A flight controller rides on a soft mount made of two plates with four rubber dampers between them. I'd like one design to serve as both plates.

Measure from the plate's centre. M3 screws stand at (±15.25, ±15.25): on the lower plate they fix it to the craft, on the upper one they carry the board. The dampers sit at (±13, 0) and (0, ±13). Each has a 6.8 mm neck, 1.5 mm long, that the plate must fill, and its head is pulled through by hand. The controller board above is 36 mm square with soldered pins on its underside, 3 mm over the upper plate.

The load is slight, 15 g of controller. There are two plates in each craft, and we build 1,000 craft a year.

Soldered pins hang close above the upper plate, so it should insulate, and 15 g asks little strength. Phenolic laminate does both. It is routed from 1.5 mm sheet, the length of the dampers' necks.

The outline follows the board: 36 mm square with 3 mm corners. This leaves about 1 mm of material outside the 3.2 mm screw holes.

The damper holes are 6.8 mm, the size of the necks, with 1.6 mm left to the outer edge. A 15 mm square window opens the middle and leaves 2.1 mm beside each damper.

The hole pattern is the same after a quarter turn or when flipped, so a plate fits above or below the dampers either way round.

The part in CadQuery (millimetres):

```python
"""Damper plate. The tray under the dampers and the damped plate above them are the same piece."""

import cadquery as cq

CORNERS = {"front left": (1, -1), "front right": (-1, -1), "rear left": (1, 1), "rear right": (-1, 1)}
DECK_T = 1.5
M3_CLEAR = 3.2
WINDOW_R = 2
BOARD = 36
BOARD_R = 3
STACK_PITCH = 30.5
STACK_HOLES = [(a * STACK_PITCH / 2, b * STACK_PITCH / 2) for a, b in CORNERS.values()]
DAMPER_RING = 13
DAMPER_NECK_D = 6.8

window = cq.Workplane("XY").rect(15, 15).extrude(DECK_T).edges("|Z").fillet(WINDOW_R)

plate = (
    cq.Workplane("XY")
    .rect(BOARD, BOARD)
    .extrude(DECK_T)
    .edges("|Z")
    .fillet(BOARD_R)
    .cut(window)
    .faces(">Z")
    .workplane(origin=(0, 0, DECK_T))
    .polarArray(DAMPER_RING, 0, 360, 4)
    .hole(DAMPER_NECK_D)
    .pushPoints(STACK_HOLES)
    .hole(M3_CLEAR)
)

result = plate
```
